Infrared sensors look out through the front of a robot's bumper. They need a window that light passes and dirt does not. Millimetres: radii from the robot's centre, y forward of it, z above the floor.
- Opening in the bumper: z 35 to 55.5, running round the front from y 21 on one side to y 21 on the other, with half-round ends. In the middle of its upper edge a notch, 4 mm wide and 0.5 mm high, makes room for the window's gate mark; it doesn't reach the outside.
- The bumper's outside has a radius of 150, and the window should lie flush with it. Behind, upright bars end at a radius of 147.8 and support it.
- It goes on from the front.
- Infrared must pass; the sensors should not be seen.
- The 2.3 kg robot bumps into chair legs at 0.3 m/s.
- Household cleaners, sunlight through windows.
- 100,000 a year.

Bumps at 0.3 m/s carry 0.5 x 2.3 x 0.09 = 0.1 J, again and again, so I choose polycarbonate for its toughness. A smoked grade hides the sensors and lets infrared through. It must be UV-stabilised, for the sunlight. Cleaners are polycarbonate's weak side: ammonia and strong alkalis attack it, and solvents crack it where it is under stress. Glued windows have to be tried with the usual household cleaners before the grade is settled.

Flush outside and resting on the bars inside, it is 2.2 mm thick. Above and below, the outline is 0.1 mm smaller than the opening, which is enough for tolerance and a thin line of glue. At the ends it would not be: the band is 425 mm long, and if shrinkage puts window and opening each 0.1% out, in opposite ways, they differ by 0.4 mm at each end. So the window ends at y 21.5, which leaves a gap of 0.5 mm there. Shrinkage the other way widens it to 0.9 mm, so the glue must be one that fills such a gap, or dirt gets in.

One curved piece spans the whole front, about 164 degrees. That is less than a half circle, so it slides on without being sprung open.

It is injection moulded and parted half way up, because upper and lower halves can then draw straight off the curve. Both faces need draft for this. They close in by 0.12 mm each over 11 mm toward the edges, which the eye doesn't notice and which leaves the band thickest in the middle. The gate is in the middle of the upper edge, where the opening's notch clears its mark.

The part in build123d (millimetres):

```python
"""Front window."""

from build123d import *

DRAFT = 1.0
RADIUS = 150
BUMPER_IN = 147.8
WINDOW_LOW, WINDOW_HIGH, WINDOW_END = 35, 55.5, 21
KEEP = Mode.INTERSECT


def rect(x0, x1, y0, y1, r=0):
    with BuildSketch(mode=Mode.PRIVATE) as sketch:
        with Locations(((x0 + x1) / 2, (y0 + y1) / 2)):
            RectangleRounded(abs(x1 - x0), abs(y1 - y0), r) if r else Rectangle(abs(x1 - x0), abs(y1 - y0))
    return sketch.sketch


def poly(points):
    """A closed outline; a third number rounds that corner."""
    area = sum(a[0] * b[1] - b[0] * a[1] for a, b in zip(points, [*points[1:], points[0]]))
    with BuildSketch(mode=Mode.PRIVATE) as sketch:
        Polygon(*[p[:2] for p in (points if area > 0 else points[::-1])], align=None)
        for x, y, r in (p for p in points if len(p) > 2):
            fillet(sketch.vertices().sort_by_distance((x, y, 0))[0], r)
    return sketch.sketch


def on_level(edge, *levels):
    return any(all(abs((edge @ t).Z - z) < 0.01 for t in (0, 0.5, 1)) for z in levels)


def prism(sketch, z0, z1, draft=DRAFT, mode=Mode.ADD, on=Plane.XY, edge=0):
    """Extrudes a sketch from z0 to z1; it narrows on the way by the draft, and edge rounds its far end."""
    way, solids = Vector(0, 0, z1 - z0), []
    for face in sketch.faces():
        solid = Solid.extrude(face.moved(Pos(0, 0, z0)), way)
        if draft:
            walls = [f for f in solid.faces() if abs(f.normal_at().Z) < 0.5]
            solid = solid.draft(walls, Plane((0, 0, z0), z_dir=way), draft)
        if edge:
            solid = solid.fillet(edge, solid.edges().filter_by(lambda e: on_level(e, z1)))
        solids.append(solid.moved(on.location))
    add(solids, mode=mode)


def turned(profile, mode=Mode.ADD, at=((0, 0),), on=Plane.XY):
    """Revolves a profile of (r, z) about z."""
    solid = Solid.revolve(poly(profile).face().moved(Plane.XZ.location), 360, Axis.Z)
    add([solid.moved(on.location * Pos(*p)) for p in at], mode=mode)


SIDE_VIEW = Plane.YZ  # sketch (y, z); its normal points to the right


def band(low, high, section, play=0, shorter=0):
    """A band round the bumper with round ends; section: its profile of (r, z); shorter: what each end lacks besides the play."""
    with BuildPart() as piece:
        turned(section)
        prism(rect(WINDOW_END + play + shorter, 200, low + play, high - play, (high - low) / 2 - play - 0.05), -160, 160, 0, KEEP, SIDE_VIEW)
    return piece.part


mid = (WINDOW_LOW + WINDOW_HIGH) / 2
lens = [(BUMPER_IN, mid), (BUMPER_IN + 0.12, mid - 11), (RADIUS - 0.12, mid - 11), (RADIUS, mid), (RADIUS - 0.12, mid + 11), (BUMPER_IN + 0.12, mid + 11)]

result = band(WINDOW_LOW, WINDOW_HIGH, lens, 0.1, 0.4)  # 0.5 mm of room at each end, for shrinkage along the band
```
